A board conveyor has one fixed rail and one that slides to suit the board's width. This upright part stands behind both, on the robot's deck, and holds the far ends of what guides and drives them.

x is from the middle, heights are above the bench; the deck's top is at 95.

- Two guide rods, 12 across with M5 threads in their ends, at x ±143, height 116.
- Two adjusting screws run in flanged bushes, 12 outside, at x ±143, height 152. They must stay parallel to the rods. A toothed belt joins them, 4 mm in front of this part.
- A NEMA 17 stepper behind it (pilot 22, M3 on a 31 square) drives a shaft at x 48, height 136, with 0.42 N m.
- Two 4 mm hoses pass through in loops that follow the sliding rail, at x -78 to -12 and heights 112 to 129.
- An air cylinder comes overhead at 185.
- It is fixed from under the deck, through holes at x ±122 and ±152.
- 100 a year.

Rods, screws and motor shaft all need true distances from each other, so one plate holds all five and is bored in one set-up. It is 10 mm 6061, 360 long and 68 high, milled. Its top at 163 stays 22 mm under the air cylinder.

The rods stand in seats only 2 mm deep. That is enough to place them, and M5 screws through the plate pull them home. The bushes are pressed into bores right through.

The stepper's pilot sits in a 22 mm bore from the rear. Its four M3 screws come from the front with sunk heads, so none of them stands out toward the belt side.

A window from x -112 to 14 and from 106 to 150 high lets the hose loops run through as the rail moves. Its 6 mm corners suit a common cutter. Four M5 threads in the lower edge, two near each end, take the screws from under the deck.

CAD program (CadQuery, mm):

```python
"""Rear support."""

import cadquery as cq

BOTH = (-1, 1)
PITCH = {3: 0.5, 4: 0.7, 5: 0.8, 10: 1.5}
CLEAR = {3: 3.4, 4: 4.5, 5: 5.5}
HEAD_ROOM = {3: 6.5, 4: 7.5, 5: 9.5}
LEAD_IN = 0.5
PLATE = 10
DECK_Z = 95
EAR_Z = 163
LEG_X = 180
DRIVE_AT = (48, 136)
WIDTH_X = 143
ROD_Z = 116
WIDTH_Z = 152
ROD_D = 12
ROD_SEAT = 2
LEG_SCREWS = [(s * x, PLATE / 2) for s in BOTH for x in (122, 152)]
NEMA_PITCH = 31

FRONT_FACE = cq.Workplane("XZ")
BACK_FACE = cq.Workplane("ZX", origin=(0, PLATE, 0))
DECK = cq.Workplane("XY", origin=(0, 0, DECK_Z))


def tap(body, face, points, m, depth):
    """A blind thread; the core hole goes two pitches deeper."""
    return (
        body.copyWorkplane(face)
        .pushPoints(points)
        .circle(m / 2)
        .cutBlind(depth)
        .copyWorkplane(face)
        .pushPoints(points)
        .circle((m - PITCH[m]) / 2)
        .cutBlind(depth + 2 * PITCH[m])
    )


x, z = DRIVE_AT

plate = (
    cq.Workplane("XY", origin=(0, 0, DECK_Z))
    .box(2 * LEG_X, PLATE, EAR_Z - DECK_Z, centered=(True, False, False))
    .edges("|Y and >Z")
    .fillet(8)
)

# Seats of the guide rods and of the width screws' bushes
plate = (
    plate.copyWorkplane(FRONT_FACE)
    .pushPoints([(s * WIDTH_X, ROD_Z) for s in BOTH])
    .cboreHole(CLEAR[5], ROD_D, ROD_SEAT)
    .copyWorkplane(FRONT_FACE)
    .pushPoints([(s * WIDTH_X, WIDTH_Z) for s in BOTH])
    .hole(12)
    .faces("<Y")
    .edges()
    .filter(lambda e: e.IsClosed())
    .chamfer(LEAD_IN)
)
plate = tap(plate, DECK, LEG_SCREWS, 5, 10)

window = (
    cq.Workplane("XY", origin=(-112, 0, 106))
    .box(126, PLATE, 44, centered=False)
    .edges("|Y")
    .fillet(6)
)
plate = plate.cut(window)

plate = (
    plate.copyWorkplane(BACK_FACE)
    .pushPoints([(z, x)])
    .cskHole(22, 22 + 2 * LEAD_IN, 90)  # NEMA 17 pilot
    .copyWorkplane(FRONT_FACE)
    .pushPoints([(x + s * NEMA_PITCH / 2, z + t * NEMA_PITCH / 2) for s in BOTH for t in BOTH])
    .cboreHole(CLEAR[3], HEAD_ROOM[3], 3.5)
)

result = plate
```
